Design a carrier for a levelling foot and a castor under a welded machine base. Six go on each machine, 600 a year. Some places use only the foot, some only the castor, some both, on the left and on the right.

The carrier hangs under a 40 mm square cross tube. Taking that tube's centreline as datum, both stems stand 52 mm to one side of it, so that they can rise past the tube. They are 115 mm apart along the tube. The foot has an M16 stem and is wound up and down to level the machine. The castor has an M12 stem 25 mm long and a shoulder that seats from below.

When somebody steps on the machine's end, one foot may carry 2400 N. The floor is mopped daily.

One flat plate covers every position: 180 x 100 x 6 mm, laser cut from S235, with an M16 and an M12 thread tapped through it. It has no bends or countersinks, so it can be turned over for the other side of the machine.

The plate is welded under the tube with its first 40 mm. The stems then stand 32 mm from the tube's side. A foot at 2400 N bends the plate there with 77 N m. Spread over about 62 mm of width, 6 mm thickness gives 206 MPa, not far below S235's 235 MPa yield.

The 6 mm holds only three turns of M16, enough to adjust on; a nut on the stem locks it. The castor gets a locking nut above the plate. The welded base is powder coated as one.

The part in build123d (millimetres):

```python
"""Foot plate.

Origin: the plate's middle, 30 mm to the stems' side of the tube's centreline and 23 mm below it; x runs along the tube.
FOOT_PLATE_X, FOOT_X and CASTOR_X count from the machine's middle, FOOT_SETBACK from the plate's.
"""

from build123d import *

THICK = 6
FOOT_PLATE, FOOT_PLATE_X = (180, 100), 310
FOOT_X, CASTOR_X, FOOT_SETBACK = 370, 255, 22


def rounded(plane, size, radius, spots=((0, 0),)):
    with BuildSketch(plane, mode=Mode.PRIVATE) as sketch:
        with Locations(*spots):
            RectangleRounded(*size, radius)
    return sketch.sketch


def circles(plane, spots, d):
    with BuildSketch(plane, mode=Mode.PRIVATE) as sketch:
        with Locations(*spots):
            Circle(d / 2)
    return sketch.sketch


def holes(plane, spots, d, reach):
    """Holes that cut reach to each side of the plane."""
    extrude(circles(plane, spots, d), amount=reach, both=True, mode=Mode.SUBTRACT)


with BuildPart() as plate:
    extrude(rounded(Plane.XY, FOOT_PLATE, 6), amount=THICK / 2, both=True)
    holes(Plane.XY, [(FOOT_X - FOOT_PLATE_X, FOOT_SETBACK)], 16, THICK)
    holes(Plane.XY, [(CASTOR_X - FOOT_PLATE_X, FOOT_SETBACK)], 12, THICK)

result = plate.part
```
